A ducted thruster for sea water needs a propeller that drives well both ways; we build six a year and can't pay for a mould.

Datum: the washer under the M6 shaft nut, measuring toward the motor. The shaft seat is 7 mm across. A 3 × 14 mm cross pin goes through the shaft at 14.5 mm, is free to slide in its hole, and must be held in by the propeller. The duct's fixed hub begins at 19 mm. The duct's bore is 78 mm where the blades run. The motor gives 0.2 N m at 3,200 rpm in steady running and 0.35 N m at peak, when thrust is 52 N. Ahead thrust pushes the propeller toward the motor.

Twisted blades in a batch of six suit sintered PA12, printed with the axis upright. It needs no tooling and doesn't corrode.

Three blades reach 76 mm, which leaves 1 mm to the duct. The pitch is 55 mm, or 2.9 m/s at 3,200 rpm. The blade section is a plain ellipse, so it works the same in reverse. Blades are about 4 mm thick at the hub and under 2 mm at the tip. At peak each carries 17 N about 16 mm out from the hub, roughly 10 MPa at the root.

The hub is 22 mm across and 17 mm long, 2 mm short of the fixed hub. A slot in its motor end drops over the cross pin and takes both torque and ahead thrust. At 0.35 N m each half of the pin presses with about 33 N, some 3 MPa on the nylon. The slot is 15 mm long and closed at both ends, so the pin can't slide out.

The part in CadQuery (millimetres):

```python
"""Propeller. z runs toward the motor from the duct's exit; the washer's face, from which the brief measures, lies at z = 15."""

from math import atan2, degrees
import cadquery as cq

DUCT_L = 46
PROP_R, PROP_PITCH, PROP_FROM, PROP_TO, PROP_HUB_R, BLADES = 38, 55, 15, 32, 11, 3
PIN_Z = 29.5
PIN_D = 3
PIN_L = 14
PROP_SEAT_R = 3.5
X = cq.Vector(1, 0, 0)
Y = cq.Vector(0, 1, 0)

BLADE = ((9, 15, 4.4), (18, 21, 3.6), (28, 28, 2.6), (PROP_R + 1, 30, 1.8))  # radius, chord, thickness

middle = (PROP_FROM + PROP_TO) / 2 - 0.5
sections = [
    cq.Wire.makeEllipse(
        chord / 2,
        thickness / 2,
        cq.Vector(r, 0, middle),
        X,
        Y,
        rotation_angle=degrees(atan2(PROP_PITCH, 6.283 * r)),
    )
    for r, chord, thickness in BLADE
]
blade = cq.Workplane(obj=cq.Solid.makeLoft(sections)).intersect(
    cq.Workplane("XY").circle(PROP_R).extrude(DUCT_L)
)

propeller = (
    cq.Workplane("XY", origin=(0, 0, PROP_FROM))
    .circle(PROP_HUB_R)
    .extrude(PROP_TO - PROP_FROM)
    .faces("<Z")
    .chamfer(1)
)
for i in range(BLADES):
    propeller = propeller.union(blade.rotate((0, 0, 0), (0, 0, 1), 30 + i * 360 / BLADES))

propeller = propeller.cut(
    cq.Workplane("XY").circle(PROP_SEAT_R + 0.15).extrude(DUCT_L)
).cut(
    cq.Workplane("XY", origin=(0, 0, PIN_Z - PIN_D / 2))
    .box(PIN_L + 1, PIN_D + 0.3, 10, centered=(True, True, False))  # takes the cross pin
)

result = propeller
```
